Technicians plug a laptop into a shuttle through an opening in its front panel, and the socket must sit deep enough that nothing catches it. This part forms the recess behind the panel and carries the socket. The panel is 10 mm thick; its opening is 66 x 45 mm with 3.5 mm corner radii. Tapped M3 holes, 6 mm deep, lie in its back at mid-height, 41 mm either side of the opening's middle. The socket is a box of 36 x 28 x 19 mm with a 3 mm latch in front and two tapped M3 holes in its back, 24 mm apart. A fixed 4 mm lead leaves its upper side, 8 mm from the back. From the opening's middle there is room for 26 mm downward and 49 mm sideways, and 30 mm behind the panel. Plugs are pushed in by hand. 150 a year.

With a deep pocket, ears and a cable slot in one piece, and only 150 wanted, printing in PA12 powder beats a mould. The nylon is tough enough for a plug pushed in by hand.

The pocket continues the panel's opening at the same 66 x 45 mm and is 24 mm deep. Socket and latch take 22 mm, so they end behind the panel. Walls and floor are 2.5 mm, which makes the cup 50 mm high and leaves 1 mm below it, and 26.5 mm deep in the 30 mm there.

The socket's lead cannot be threaded, because it is fixed. A 5 mm slot in the upper wall is therefore open toward the panel: the socket drops in with its lead, two screws through the floor hold it, and the panel closes the slot. Two 3 mm ears take the screws into the panel.

The part in OpenSCAD (millimetres):

```openscad
// Port cup.

$fn = 96;

PORT_SIZE = [66, 45];
PORT_DEPTH = 24;
SERVICE_SCREWS = [-12, 12];
SERVICE_LEAD = 8;
UNIT_EAR_T = 3;
CLEAR = 3.4;  // M3
SIDES = [-1, 1];
PORT_EARS = [for (s = SIDES) s * (PORT_SIZE[0] / 2 + 8)];
PORT_WALL = 2.5;
eps = 0.01;

// A rectangle with round corners, centred on the origin.
module about(size, r, more = 0) {
    offset(r = r)
        square([size[0] + 2 * (more - r), size[1] + 2 * (more - r)], center = true);
}

module body() {
    translate([0, 0, -PORT_DEPTH - PORT_WALL])
        linear_extrude(PORT_DEPTH + PORT_WALL)
            about(PORT_SIZE, 6, PORT_WALL);
    translate([0, 0, -UNIT_EAR_T])
        linear_extrude(UNIT_EAR_T)
            about([PORT_SIZE[0] + 26, 16], 4);
}

module clear_hole(depth) {
    translate([0, 0, -eps])
        cylinder(d = CLEAR, h = depth + 2 * eps);
}

difference() {
    body();

    translate([0, 0, -PORT_DEPTH])
        linear_extrude(PORT_DEPTH + eps)
            about(PORT_SIZE, 3.5);

    // the socket's lead leaves upward
    translate([-2.5, 0, SERVICE_LEAD - PORT_DEPTH - 2.5])
        cube([5, PORT_SIZE[1], PORT_DEPTH + 2.5 - SERVICE_LEAD + eps]);

    // ears
    for (x = PORT_EARS)
        translate([x, 0, -UNIT_EAR_T])
            clear_hole(UNIT_EAR_T);

    // socket
    for (x = SERVICE_SCREWS)
        translate([x, 0, -PORT_DEPTH - PORT_WALL])
            clear_hole(PORT_WALL);
}
```
